- Cross joint in a vacuum chamber: it holds a level arm on an upright rod, so that a film thickness monitor can be aimed by hand.
- Rod: bright bar of 8 mm. The joint slides up and down it and swings round it.
- Arm: bright bar of 6 mm, square to the rod, its axis passing 12 mm beside the rod's. Its rear end lies 10 mm behind the rod's axis. It turns about itself, to tilt the monitor.
- The rod's setting and the arm's setting must lock separately, with a hex key.
- Load: arm and monitor weigh 0.13 kg, with their centre 27 mm along the arm from the rod's axis and 12 mm to the arm's side.
- Conditions: 1e-5 mbar, no grease, no closed cavities, film that is scoured off.
- 40 a year are needed.

Two bars that cross without meeting can share one solid block, with a bore and a screw for each. Separate screws let the user tilt the monitor without losing its height. The block is 20 × 27 × 20 mm, milled from 304 flat bar, which stands scouring.

The bores are 8.1 and 6.1 mm, 0.1 mm over the bars, so both slide by hand without grease. With their axes 12 mm apart, 4.9 mm of metal stays between them, and about 4 mm outside each.

An M4 set screw from the side bears on the rod, and one from the top on the arm. The threads have 6 and 7 mm of wall, and a key reaches either from outside. Both bores run right through and the screw holes open into them, so no air is trapped.

The loads are small. The monitor twists the arm with 0.13 × 9.81 × 12 = 15 N mm, or 5 N at the arm's surface, which one screw's friction holds. A split clamp would add slots that collect film.

CAD program (FreeCAD, mm):

```python
"""Monitor clamp."""

import FreeCAD as App
import Part
from FreeCAD import Vector

SHAFT_D = 6
ROD_D = 8
MONITOR_OFF = -12
MONITOR_CLAMP = (20, 27, 20)

X, Z = Vector(1, 0, 0), Vector(0, 0, 1)


def drill(place, direction, diameter, depth):
    """A cylinder to cut, from a place on a face into the part."""
    return Part.makeCylinder(diameter / 2, depth, place, direction)


width, length, height = MONITOR_CLAMP
clamp = Part.makeBox(
    width, length, height,
    Vector(-width / 2, (MONITOR_OFF + 1 - length) / 2, -height / 2),
)
clamp = clamp.makeFillet(1, [e for e in clamp.Edges if e.BoundBox.ZLength > height / 2])

clamp = clamp.cut([
    drill(Vector(0, 0, height / 2), -Z, ROD_D + 0.1, height),
    drill(Vector(width / 2, MONITOR_OFF, 0), -X, SHAFT_D + 0.1, width),
    drill(Vector(width / 2, 0, 0), -X, 4, height / 2),
    drill(Vector(0, MONITOR_OFF, height / 2), -Z, 4, height / 2),
])

result = clamp.removeSplitter()
Part.show(result)
```
